On our mower a plastic wheel hub is clamped endwise on a steel axle, and the axle offers it too little to lean on. Design the piece between them.

Datum: the step on the axle, z 0. Behind it the axle is 12 mm round; ahead, two flats leave it 9 mm across, so the step is just the two slivers beside the flats. The hub, of glass-filled polypropylene, faces the step at z 2. It has a recess 20.6 mm across for this piece, and a bore with the same two flats. When the wheel nut is tight, the hub pushes back with up to 3 kN. The piece turns with wheel and axle, and sits in wet grass. There are two wheels, so 40,000 a year.

The two slivers meet the piece on only 15.5 mm². The hub's 3 kN on that is about 195 MPa, which would crush polypropylene but which steel carries. A washer 20 mm across and 2 mm thick spreads the same force over 215 mm² of hub, or 14 MPa on average.

The washer overhangs the slivers, so it also has to bend. Cut it in two through the middle of both slivers. On each half the hub pushes with 1.5 kN, 4.9 mm from the cut if the pressure is even, and the step pushes back 1.5 mm from it. That makes 5.1 N m on a section 10.9 mm wide in all and 2 mm thick, or about 700 MPa. Soft 304 yields at about 210 MPa, so a washer of that would stay bent. This one is made of half-hard 304, which yields at 760 MPa or more. That is less than 10% above the load, but even pressure is the worst case: as the washer flexes, the hub pushes less on its overhang.

Its hole repeats the axle's section with a little play: 12.2 mm round, 9.1 mm across the flats. A plain round hole that passed the flatted end could also slip over the 12 mm part, and then nothing would hold it at the step.

Stainless 304 doesn't rust in wet grass or seize on the axle. The shape is flat, so it is stamped from half-hard strip. A compound die cuts hole and outline in one stroke, which keeps them concentric and the washer flat.

CAD program (build123d, mm):

```python
"""Seat washer. It stands on the ends of the axle's flats, and gives the hub a seat of 215 mm2.
Half-hard stainless 304, yield 760 MPa or more: soft 304 would stay bent."""

import math
from build123d import *

DRAFT = 1.0
AXLE_D = 12
AXLE_FLATS = 9
SEAT_WASHER, HUB_BORE = (20, 2), (AXLE_D + 0.2, AXLE_FLATS + 0.1)
ON_Z = (Align.CENTER, Align.CENTER, Align.MIN)


def slope(height, draft=DRAFT):
    return abs(height) * math.tan(math.radians(draft))


def posts(places, d, z0, z1, draft=DRAFT, mode=Mode.ADD):
    """Round posts or holes, d across at z0, that widen by the draft toward z1."""
    radii = [d / 2, d / 2 + slope(z1 - z0, draft)][:: 1 if z1 > z0 else -1]
    with Locations(*[(p[0], p[1], min(z0, z1)) for p in places]):
        if draft:
            Cone(*radii, abs(z1 - z0), align=ON_Z, mode=mode)
        else:
            Cylinder(d / 2, abs(z1 - z0), align=ON_Z, mode=mode)


def hub_bore():
    with BuildSketch() as s:
        Circle(HUB_BORE[0] / 2)
        Rectangle(HUB_BORE[1], 20, mode=Mode.INTERSECT)
    return s.sketch


with BuildPart() as p:
    posts([(0, 0)], SEAT_WASHER[0], 0, SEAT_WASHER[1], 0)
    extrude(hub_bore(), SEAT_WASHER[1], mode=Mode.SUBTRACT)

result = p.part
```
